- Closes the gap between a treatment room's floor and a round column that rises through it, so that no finger or dirt gets in.
- Datum: the column's axis. The column is smooth painted steel, 400 mm across, and slides 600 mm up and down at 50 mm/s without turning.
- Eight screw heads, 7.6 mm wide and 2.2 mm high, stand on the column in pairs, one above the other, at 93°, 113°, −67° and −87°, and pass the floor in each full stroke.
- The floor plate's hole is 424 mm across. A steel ring, 424 inside and 472 outside, clamps the part under the plate with twelve M4 screws on a 448 mm circle, the first at 15°.
- It is wiped with cleaning agents and must not grip the column.
- 20 a year.

The part has to touch a moving column all round yet give way in both directions, so it is a flat ring of soft NBR sheet, 1.5 mm thick. The 399 mm inside is 1 mm smaller than the column. From the edge of the floor plate's hole the lip stands 12.5 mm free, long and thin enough to fold whichever way the column goes.

The outside is 472 mm, the same as the clamping ring, with twelve 4.5 mm holes for the screws.

The column's screw heads would catch a plain lip. Since the column never turns, they always pass at the same four places. A 10 mm notch at each would let them by, but it would always stand open: four gaps, 10 mm wide and 4 mm deep, would let dirt and cleaning agent in. So each place has two slits instead, 10 mm apart and 10 mm long from the inner edge; the flap between them closes the gap and folds aside for the 7.6 mm heads. The slits themselves are only 0.3 mm wide, about as fine as the laser cuts.

Everything is a flat outline, so the ring is laser-cut from sheet and needs no mould.

CAD program (CadQuery, mm):

```python
"""Wiper."""

import math
import cadquery as cq

CLEAR = {3: 3.4, 4: 4.5, 5: 5.5, 6: 6.6, 8: 9, 10: 11, 12: 13.5, 14: 15.5, 16: 17.5}
WIPER_R = 236
WIPER_T = 1.5
WIPER_FLAP = 10  # between two slits
WIPER_SLIT = (10, 0.3)  # length from the inner edge, and width
WIPER_PCD = 448
SLEEVE_D = 400
SEAM_ANGLE = 283


def polar(r, angle):
    return r * math.cos(math.radians(angle)), r * math.sin(math.radians(angle))


def ring_of(pcd, n):
    """A bolt circle; it starts half a step off the x axis."""
    return [polar(pcd / 2, 180 / n + 360 * k / n) for k in range(n)]


WIPER_SCREWS = ring_of(WIPER_PCD, 12)


def make_wiper():
    """Its thin lip stands 12.5 free and folds the way the column goes, so it presses with under 30 N in all."""
    wiper = (
        cq.Workplane("XY")
        .circle(WIPER_R)
        .circle((SLEEVE_D - 1) / 2)
        .pushPoints(WIPER_SCREWS)
        .circle(CLEAR[4] / 2)
        .extrude(WIPER_T)
    )
    slits = (
        cq.Workplane("XY")
        .pushPoints([((SLEEVE_D - 1) / 2, y) for y in (-WIPER_FLAP / 2, WIPER_FLAP / 2)])
        .box(2 * WIPER_SLIT[0], WIPER_SLIT[1], WIPER_T, centered=(True, True, False))
    )
    for turn in SLEEVE_TURNS:
        for a in SLEEVE_SCREW_ANGLES:
            # the flap between two slits folds aside for the column's screw heads
            wiper = wiper.cut(slits.rotate((0, 0, 0), (0, 0, 1), turn + a - 90))
    return wiper


SLEEVE_SCREW_ANGLES = (-80, 80)
SLEEVE_TURNS = (SEAM_ANGLE - 180, SEAM_ANGLE)  # each plus each angle above, less 90, gives the four places of the screw heads

result = make_wiper()
```
